- Anchors the lower end of a tension spring that helps a drone's landing leg to swing up.
- It sits on the leg's tube: carbon, 22 mm outside, only 1 mm of wall, which must not be drilled or dented.
- Its place is 212 mm down the tube from the hinge, to be set at assembly.
- The spring's hook is bent from 0.7 mm wire and takes hold 17 mm from the tube's axis, on the outer side. From there the spring runs up along the leg, about 8° out of the leg's plane of swing.
- Pull: about 10 N with the leg down, less as it rises. It works at every take-off and landing.
- Outdoors, ash and dust, air to 40 °C.
- 20 a year.

Since the tube may not be drilled, the collar has to hold by friction, and 10 N is little to hold. A ring 8 mm wide with 2.5 mm of wall, slit on one side and drawn together by an M3 screw, does that without a point load on the thin carbon. It can also be slid along to trim the spring.

The bore is drawn at 22.04 mm, but printed PA12 can come out up to 0.3 mm larger or smaller. A tight ring springs open over the tube. A loose one has to close by up to π × 0.34 = 1.1 mm at the slit before it lies on the tube all round. The slit is 1.5 mm wide, which leaves travel for clamping.

The eye stands opposite the clamp's ears, on the spring's side. It is a flat tab 2.5 mm thick with a 2.2 mm hole, wide enough for the 0.7 mm hook to tilt and turn as the leg swings.

Printed PA12 gives ring, ears and eye in one piece, and the nylon flexes enough to close.

The part in CadQuery (millimetres):

```python
"""Spring collar. The origin is its middle, on the tube's axis; the tube runs along y, with the hinge toward +y, and the eye points to +x."""

import cadquery as cq

M3_CLEAR = 3.4
CLAMP_HALF = 4
LEG_D = 22
COLLAR_W = 8
EYE_X = 17

ear = -LEG_D / 2 - 5.5
ear_r = COLLAR_W / 2 - 0.2
eye_r = 3.2

clamp_ear = (
    cq.Workplane("XY")
    .moveTo(-11, ear_r)
    .lineTo(ear, ear_r)
    .threePointArc((ear - ear_r, 0), (ear, -ear_r))
    .lineTo(-11, -ear_r)
    .close()
    .extrude(CLAMP_HALF, both=True)
)
eye = (
    cq.Workplane("XY")
    .moveTo(11, -eye_r)
    .lineTo(EYE_X, -eye_r)
    .threePointArc((EYE_X + eye_r, 0), (EYE_X, eye_r))
    .lineTo(11, eye_r)
    .close()
    .extrude(1.25, both=True)
)

bore = cq.Workplane("XZ").circle(LEG_D / 2 + 0.02).extrude(COLLAR_W, both=True)
screw_hole = cq.Workplane("XY").center(ear, 0).circle(M3_CLEAR / 2).extrude(2 * CLAMP_HALF, both=True)
slit = cq.Workplane("XY").center(ear, 0).box(16, 2 * COLLAR_W, 1.5)
eye_hole = cq.Workplane("XY").center(EYE_X, 0).circle(1.1).extrude(CLAMP_HALF, both=True)

result = (
    cq.Workplane("XZ")
    .circle(LEG_D / 2 + 2.5)
    .extrude(COLLAR_W / 2, both=True)
    .union(clamp_ear)
    .union(eye)
    .cut(bore)
    .cut(screw_hole)
    .cut(slit)
    .cut(eye_hole)
)
```
